Needed: the front half of a toy robot's right arm, 200,000 a year. A child poses the arm by turning it at the shoulder.

Datum: the shoulder axis, 27.3 mm from the robot's middle. "Out" is away from the chest, z is up with the arm hanging, front is -y.

- Chest: a front and a back shell that meet on the shoulder axis and are closed once the arm lies between them. Outer face at out -0.3, a 9.2 bore through to -3.3, free room inside to -10. A greased O-ring, 9 x 2, lies on the inner face and wants 15% squeeze from the arm.
- Rear half: meets on y = 0 with a lip 1.2 high, 0.95 inside the skin. Its 2.3 x 8 screws come at out 9.7, z -1.5 (posts end at y -2) and z -23.5 (y +0.6).
- Hand: its stem, 5.4 fore and aft by 4.4, rises at out 9.7 from a shoulder at z -33.4 to a 7.5 flange at z -31.1.

Posing takes up to 90 mN·m; falls bring 1.5 J. Stay within out 25.

The arm has to grip a ring inside the chest, yet a closed arm could not pass the 9.2 mm bore with a flange on it. The chest's two shells close round it, so I mould half of a flanged peg on this shell and leave the other half to the rear one. The peg is 9 mm with a 12.2 mm flange. The flange's face stands at out -5, which leaves the 2 mm cord 1.7 mm: the 15% asked for.

White ABS suits the knocks and moulds well. The shell parts on y = 0, with 1.8 mm walls and a 4.4 mm bore that keeps the peg from being a solid lump.

The wrist has half of an oblong hole, 5.6 x 4.6 mm, so the hand is trapped and can't turn. Two 4.8 mm bosses take the screws. The shoulder dome ends at out 19.4. The shoulder pad, elbow tab and ribbed forearm plate are moulded relief.

The part in FreeCAD (millimetres):

```python
"""Right arm front. Drawn as a left one, with x outward from the chest, and mirrored at the end: in the result, out is -x."""

import math

import FreeCAD as App
import Part
from FreeCAD import Vector


class Hull:
    """A sculpted body. rows: (z, half width, depth in front, depth behind)."""

    def __init__(self, rows, roundness=1.0, fullness=2.0, closed=(1, 1)):
        self.rows = rows
        self.roundness = roundness   # 1: elliptic flanks, 0.3: nearly straight ones
        self.fullness = fullness     # 2: a round front, 3: a flat one
        self.closed = closed         # whether its lower and upper ends have a wall


WALL = 1.8
LIP_HEIGHT = 1.2
LIP_INSET = 0.95
LIP_PLAY = 0.08
CHEST = Hull(((73, 19, 15, 14), (76, 23.8, 21, 18.6), (80, 25.6, 22.9, 20.2), (88, 27, 23.5, 21), (96, 27, 21.7, 20.2), (100.5, 26.8, 18.6, 18.4),
              (104, 26, 13.4, 15), (106.2, 23.5, 7.2, 9.5), (107, 17, 3, 3)), 0.35, 2.5)
SHOULDER_X = 27.3
SHOULDER = ((0.5, 11.8), (3, 12.3), (7, 12.9), (11, 13.2), (15.3, 12.3), (18.1, 9), (19.2, 4.5), (19.4, 0))  # out, radius
ARM_X = 9.7
UPPER_ARM = Hull(((-21, 6.3, 5.5, 6.5), (-17, 7.6, 6.8, 8), (-13, 8.2, 8, 8.6), (-5, 7, 7.5, 7.5)), closed=(0, 0))
FOREARM = Hull(((-33, 5.7, 5.7, 5.7), (-30, 6.8, 7.3, 6.9), (-25, 7.6, 8.4, 7.9), (-20, 8, 8.9, 8.4), (-17.2, 8, 8.7, 8.4),
                (-15.8, 7, 7.4, 7.2), (-15.2, 5, 4.6, 5)), 0.8)
SHOULDER_PAD = ((1.1, -3.9), (7, -4.9), (11.4, -3), (14, 1), (14.6, 5.4), (13.2, 9.2), (10, 11.2), (6, 11.3), (1.1, 9.4))
FOREARM_PLATE = ((-3.7, -29.8), (2.3, -29.8), (2.6, -19.2), (-4.1, -19.2))
FOREARM_RIBS, FOREARM_RIB_PITCH = 6, 1.5
ELBOW_TAB = ((-2.4, -15.4), (1, -15.4), (1, -13.2), (-2.4, -13.2))
WRIST_Z, CUFF_D = -33.4, 12.8
PILOT_D = 1.8
BOSS_D = 4.8
DRAFT = 0.6
ARM_SCREWS = ((ARM_X, -1.5, -2, -11.4), (ARM_X, -23.5, 0.6, -7))
PEG_D = 9
PEG_BORE = 4.4
PEG_LENGTH = 5
PEG_FLANGE_D = 12.2
PEG_FLANGE = 2.6
STEM_HALF = (2.7, 2.2)


def running(steps):
    """The running sums of the steps, from 0."""
    run = [0]
    for step in steps:
        run.append(run[-1] + step)
    return run


def bisect(run, s):
    """How many of the rising values are not above s."""
    return sum(1 for r in run if r <= s)


def eased(rows, count):
    """Rows at even steps, on curves that pass through the given ones and never overshoot them."""
    steps = [math.hypot(b[0] - a[0], max(abs(v - u) for u, v in zip(a[1:4], b[1:4]))) for a, b in zip(rows, rows[1:])]
    rates = [[(v - u) / h for u, v in zip(a, b)] for a, b, h in zip(rows, rows[1:], steps)]
    slopes = [rates[0], *([2 * p * q / (p + q) if p * q > 0 else 0 for p, q in zip(a, b)] for a, b in zip(rates, rates[1:])), rates[-1]]
    run, out = running(steps), []
    for i in range(count):
        s = i * run[-1] / (count - 1)
        k = min(bisect(run, s), len(steps)) - 1
        t, h = (s - run[k]) / steps[k], steps[k]
        out.append(tuple((1 + 2 * t) * (1 - t) ** 2 * a + t * (1 - t) ** 2 * h * p + t * t * (3 - 2 * t) * b + t * t * (t - 1) * h * q
                         for a, b, p, q in zip(rows[k], rows[k + 1], slopes[k], slopes[k + 1])))
    return out


def rows_of(hull, inset, count):
    """The hull's rows, drawn in by inset."""
    z0, z1 = hull.rows[0][0], hull.rows[-1][0]
    low, high = z0 + inset * hull.closed[0], z1 - inset * hull.closed[1]
    return [(low + (z - z0) * (high - low) / (z1 - z0), a - inset, max(f - inset, 0.6), max(b - inset, 0.6)) for z, a, f, b in eased(hull.rows, count)]


def reach(hull, row, x, behind=False):
    """How far a section stands out from the parting plane at x."""
    _, half, front, back = row
    left = max(1 - abs(x / half) ** hull.fullness, 0)
    k = hull.roundness
    return (back if behind else front) * math.sqrt(2 * left / (k + math.sqrt(k * k + 4 * (1 - k) * left)))


def quarter(hull, row, behind, count):
    """Evenly spaced points of a section, from its side to its middle."""
    fine = [Vector(x, reach(hull, row, x, behind) * (1 if behind else -1), row[0]) for x in (row[1] * math.cos(k * math.pi / 160) for k in range(81))]
    run = running((b - a).Length for a, b in zip(fine, fine[1:]))
    points = [fine[0]]
    for k in range(1, count):
        s = run[-1] * k / count
        i = bisect(run, s) - 1
        points.append(fine[i] + (fine[i + 1] - fine[i]) * ((s - run[i]) / (run[i + 1] - run[i])))
    return points + [fine[-1]]


def spline(points):
    curve = Part.BSplineCurve()
    curve.interpolate(points)
    return curve


def loop(points):
    curve = Part.BSplineCurve()
    curve.interpolate(Points=points, PeriodicFlag=True, Parameters=[float(k) for k in range(len(points) + 1)])
    return Part.Wire([curve.toShape()])


def loft(sections, solid):
    """A smooth loft, as a solid or as a shell."""
    return Part.makeLoft(sections, solid, False, False, 8)


def lofted(hull, inset=0.0):
    """The hull as a solid."""
    sections = []
    for row in rows_of(hull, inset, min(3 * len(hull.rows) - 4, 19)):
        right = quarter(hull, row, True, 8)[:0:-1] + quarter(hull, row, False, 8)
        sections.append(loop(right + [Vector(-p.x, p.y, p.z) for p in right[-2:0:-1]]))
    return loft(sections, True)


def between(rows, z):
    k = min(max(bisect([r[0] for r in rows], z), 1), len(rows) - 1)
    t = (z - rows[k - 1][0]) / (rows[k][0] - rows[k - 1][0])
    return [a + (b - a) * t for a, b in zip(rows[k - 1], rows[k])]


def depth_of(hull):
    """The depth of the hull's front at (x, z)."""
    rows = rows_of(hull, 0, 120)
    return lambda x, z: reach(hull, between(rows, z), x)


def meridian(profile, inset, count=20):
    """Points of a turned form's outline (place along the axis, radius), drawn in by inset."""
    curve = spline([Vector(*p) for p in profile])
    length, points = curve.length(), []
    for k in range(count + 1):
        u = curve.parameterAtDistance(length * k / count, curve.FirstParameter) if k < count else curve.LastParameter
        p, t = curve.getD1(u)
        t = t * (1 / t.Length)
        points.append((p.x + inset * t.y, max(p.y - inset * t.x, 0) if p.y > 1e-6 else 0))
    return points


def turned_depth(profile):
    """The depth of a turned form's front at a distance across, and a place along, its axis."""
    outline = meridian(profile, 0, 120)
    return lambda across, along: math.sqrt(max(between(outline, along)[1] ** 2 - across ** 2, 0))


def cornered(points, radius):
    """An outline round a polygon: sharp corners are rounded over radius, blunt ones flow into their sides."""
    corners, edges = [Vector(*p) for p in points], []
    arcs = []
    for before, here, after in zip(corners[-1:] + corners, corners, corners[1:] + corners[:1]):
        blunt = math.degrees((here - before).getAngle(after - here)) < 45
        arcs.append([here + (p - here) * (0.49 if blunt else min(radius / (p - here).Length, 0.49)) for p in (before, after)])
    for here, (start, end), (following, _) in zip(corners, arcs, arcs[1:] + arcs[:1]):
        bend = Part.BezierCurve()
        bend.setPoles([start, here, end])
        edges += [bend.toShape(), Part.makeLine(end, following)]
    return Part.Wire(edges)


def traced(points, radius, count=36):
    """Even steps round an outline with corners of that radius: each point and its outward way."""
    edges = cornered(points, radius).OrderedEdges
    run, spots = running(e.Length for e in edges), []
    for k in range(count):
        s = run[-1] * k / count
        i = bisect(run, s) - 1
        spots.append(edges[i].valueAt(edges[i].getParameterByLength(s - run[i])))
    if sum(a.cross(b).z for a, b in zip(spots, spots[1:] + spots[:1])) < 0:
        spots.reverse()
    ways = [(spots[(k + 1) % count] - spots[k - 1]).normalize() for k in range(count)]
    return [(p, Vector(t.y, -t.x, 0)) for p, t in zip(spots, ways)]


def lifted(depth, x, z, height):
    """The point that stands so high over a front at (x, z)."""
    slope = math.hypot(depth(x + 0.2, z) - depth(x - 0.2, z), depth(x, z + 0.2) - depth(x, z - 0.2)) / 0.4
    return Vector(x, -depth(x, z) - height * math.hypot(1, 1.6 * math.tanh(slope / 1.6)), z)


def ring(outline, depth, grow, height):
    return loop([lifted(depth, (p + n * grow).x, (p + n * grow).y, height) for p, n in outline])


def cap(outline, depth, grow, height, dome=0.0):
    """The face inside a ring, which follows the front at that height."""
    rim = [p + n * grow for p, n in outline]
    centre = sum(rim, Vector()) * (1 / len(rim))
    over, under = [min((p for p in rim if way * (p - centre).y > 0), key=lambda p: abs(p.x - centre.x)) for way in (1, -1)]
    middle = Vector(centre.x, (over.y + under.y) / 2, 0)
    rings = []
    for f in (1, 0.8, 0.6, 0.4, 0.2):
        spots = [middle + (p - middle) * f for p in rim]
        rings.append(loop([lifted(depth, q.x, q.y, height + dome * (1 - f * f)) for q in spots]))
    return loft([*rings, Part.Vertex(lifted(depth, middle.x, middle.y, height + dome))], False).Faces


def closed(faces):
    skin = Part.makeCompound(faces)
    skin.sewShape()
    return Part.Solid(skin)


def pad(outline, depth, height, edge, dome=0.0, root=0.7):
    """A raised panel on a front, its edge rolled over that width."""
    roll = [(0.2 * edge, -root), (0.1 * edge, (0.2 * height - root) / 2), (0, 0.2 * height), (-0.25 * edge, 0.65 * height), (-0.6 * edge, 0.92 * height), (-edge, height)]
    rings = [ring(outline, depth, *step) for step in roll]
    return closed([*cap(outline, depth, *roll[0]), *loft(rings, False).Faces, *cap(outline, depth, *roll[-1], dome)])


def panel(outline, depth, low, high, lean=0.1):
    """A slab between two heights over a front, with crisp edges."""
    side = Part.makeLoft([ring(outline, depth, 0, low), ring(outline, depth, -lean, high)], False, True)
    return closed([*cap(outline, depth, 0, low), *side.Faces, *cap(outline, depth, -lean, high)])


def bead(start, end, depth, width, height):
    """A round rib across a front, from one (x, z) to another."""
    a, b = Vector(*start), Vector(*end)
    length, sections = (b - a).Length, []
    nose = [(0, 0.25), (0.1 * width, 0.62), (0.28 * width, 0.9), (0.55 * width, 1)]
    middle = round(length / width)
    steps = [*nose, *((nose[-1][0] + (length - 2 * nose[-1][0]) * k / middle, 1) for k in range(1, middle)), *((length - s, f) for s, f in nose[::-1])]
    for s, f in steps:
        p = a + (b - a) * (s / length)
        turns = [k * math.pi / 4 - math.pi / 2 for k in range(8)]
        sections.append(loop([lifted(depth, p.x, p.y + f * 0.53 * width * math.cos(t), (f * 1.4 * math.sin(t) - 0.4) * height) for t in turns]))
    return loft(sections, True)


def about_x(points):
    """A ring or disc round the x axis, from the corners of its section (x, radius)."""
    corners = [Vector(x, 0, -r) for x, r in points]
    section = Part.Face(Part.makePolygon(corners + corners[:1]))
    return section.revolve(Vector(0, 0, 0), Vector(1, 0, 0), 360).rotated(Vector(0, 0, 0), Vector(1, 0, 0), 40)


def half_section(profile, inset):
    """A turned form's outline from its open end to the axis; the end is closed by a shallow cone, for draft."""
    start = profile[0][0] + inset
    rim = (start, between(meridian(profile, inset, 120), start)[1])
    return [rim, *(p for p in meridian(profile, inset) if p[0] > start + 0.6)], (start - 0.04 * rim[1], 0)


def turned(profile, inset, place):
    """A turned form from its outline; place gives the point for (along, radius)."""
    outline, apex = half_section(profile, inset)
    curve, tip = [place(*p) for p in outline], place(*apex)
    section = Part.Face(Part.Wire([spline(curve).toShape(), Part.makeLine(curve[-1], tip), Part.makeLine(tip, curve[0])]))
    return section.revolve(tip, curve[-1] - tip, 360)


def seam_of_turned(profile, inset, place):
    curve, apex = half_section(profile, inset)
    upper, lower = [[place(along, way * r) for along, r in curve] for way in (1, -1)]
    tip = place(*apex)
    return Part.Face(Part.Wire([spline(upper).toShape(), spline(lower[::-1]).toShape(), Part.makeLine(lower[0], tip), Part.makeLine(tip, upper[0])]))


def seam_of(hull, inset, x=0.0):
    """The hull's section on the parting plane."""
    rows = rows_of(hull, inset, 24)
    right, left = [[Vector(x + way * r[1], 0, r[0]) for r in rows] for way in (1, -1)]
    return Part.Face(Part.Wire([spline(right).toShape(), Part.makeLine(right[-1], left[-1]), spline(left[::-1]).toShape(), Part.makeLine(left[0], right[0])]))


def seam_prism(faces, height):
    """The joined sections, raised toward the front."""
    prisms = [f.extrude(Vector(0, -height, 0)) for f in faces]
    return prisms[0].multiFuse(prisms[1:]).removeSplitter()


def y_rod(x, z, diameter, y0, y1, draft):
    length = abs(y1 - y0)
    return Part.makeCone(diameter / 2, diameter / 2 + length * math.tan(math.radians(draft)), length, Vector(x, y0, z), Vector(0, y1 - y0, 0))


def y_pilot(x, z, mouth, floor, diameter=PILOT_D):
    """A screw's pilot hole, of its size half way down."""
    return y_rod(x, z, diameter + abs(mouth - floor) * math.tan(math.radians(DRAFT)), mouth, floor, -DRAFT)


def arm_form(inset):
    """Shoulder, upper arm and forearm, hanging along -z from the shoulder's axis; x runs outward from the chest."""
    there = Vector(ARM_X, 0, 0)
    form = turned(SHOULDER, inset, lambda x, r: Vector(x, r * 0.8, r * 0.6))
    form = form.fuse(lofted(UPPER_ARM, inset).translated(there))
    return form.fuse(lofted(FOREARM, inset).translated(there)).removeSplitter()


def arm_seam(inset):
    return [seam_of_turned(SHOULDER, inset, lambda x, r: Vector(x, 0, r)), seam_of(UPPER_ARM, inset, ARM_X), seam_of(FOREARM, inset, ARM_X)]


def arm_relief():
    """Shoulder pad, elbow tab and forearm plate; then the plate's ribs."""
    shoulder, forearm, there = turned_depth(SHOULDER), depth_of(FOREARM), Vector(ARM_X, 0, 0)
    plate = panel(traced(FOREARM_PLATE, 1.6, 28), forearm, -0.5, 0.6, lean=0.4)
    tab = panel(traced(ELBOW_TAB, 0.7, 16), depth_of(UPPER_ARM), -0.5, 0.35, lean=0.2)
    ribs = [bead((-3, z), (1.6, z), lambda x, z: forearm(x, z) + 0.6, 1.2, 0.45) for z in (-20.8 - FOREARM_RIB_PITCH * k for k in range(FOREARM_RIBS))]
    shoulder_pad = pad(traced(SHOULDER_PAD, 1.5), lambda x, z: shoulder(z, x), 0.6, 0.6, 0.4)
    return [shoulder_pad, plate.translated(there), tab.translated(there)], [r.translated(there) for r in ribs]


def front_void(room, seam):
    """All that a front shell leaves free: its room, the back's side of the seam and the rebate for the lip."""
    rebate = seam_prism(seam(LIP_INSET - LIP_PLAY), LIP_HEIGHT + 0.2)
    beyond = Part.makeBox(180, 90, 310, Vector(-90, 0, -90))
    return beyond.fuse(rebate).removeSplitter().fuse(room).removeSplitter()


def bosses(screws):
    return [y_rod(x, z, BOSS_D, meet, -45, 2 * DRAFT) for x, z, meet, _ in screws]


def pilots(screws):
    return [y_pilot(x, z, meet + 0.2, floor) for x, z, meet, floor in screws]


def arm_skin():
    """The arm with its flanged shoulder peg and its cuff."""
    peg, flange, cuff = PEG_D / 2, PEG_FLANGE_D / 2, CUFF_D / 2
    collar = CHEST.rows[4][1] - SHOULDER_X + 0.02  # bears on the chest
    skin = arm_form(0).fuse(about_x([(1, 0), (1, flange), (collar + 0.04, flange), (collar, peg), (-PEG_LENGTH, peg), (-PEG_LENGTH - 0.04, flange),
                                     (-PEG_LENGTH - PEG_FLANGE, flange), (-PEG_LENGTH - PEG_FLANGE - 0.2, 0)])).removeSplitter()

    def at(r, z):
        return Vector(ARM_X + 0.6 * r, 0.8 * r, WRIST_Z + z)

    outline = Part.makePolygon([at(cuff - 0.9, 0.2), at(0, 0), at(0, 3), at(cuff - 0.4, 3), at(cuff, 1.3)])
    arc = Part.Arc(at(cuff, 1.3), at(cuff - 0.25, 0.55), at(cuff - 0.9, 0.2)).toShape()
    section = Part.Face(Part.Wire(outline.Edges + [arc]))
    return skin.fuse(section.revolve(Vector(ARM_X, 0, 0), Vector(0, 0, 1), 360)).removeSplitter()


def arm_bores():
    """The peg's bore and the oblong hole for the hand's stem."""
    half_x, half_y = STEM_HALF[1] + 0.1, STEM_HALF[0] + 0.1
    return [Part.makeCylinder(PEG_BORE / 2, 13, Vector(-9, 0, 0), Vector(1, 0, 0)),
            Part.makeBox(2 * half_x, 2 * half_y, 4.5, Vector(ARM_X - half_x, -half_y, WRIST_Z - 1))]


def make_left_arm_front():
    relief, ribs = arm_relief()
    void = front_void(arm_form(WALL), arm_seam).cut(bosses(ARM_SCREWS))
    shell = arm_skin().multiFuse(relief).multiFuse(ribs).removeSplitter()
    return shell.cut(void).cut([*arm_bores(), *pilots(ARM_SCREWS)]).removeSplitter()


piece = make_left_arm_front()

result = piece.mirror(Vector(0, 0, 0), Vector(1, 0, 0))
Part.show(result)
```
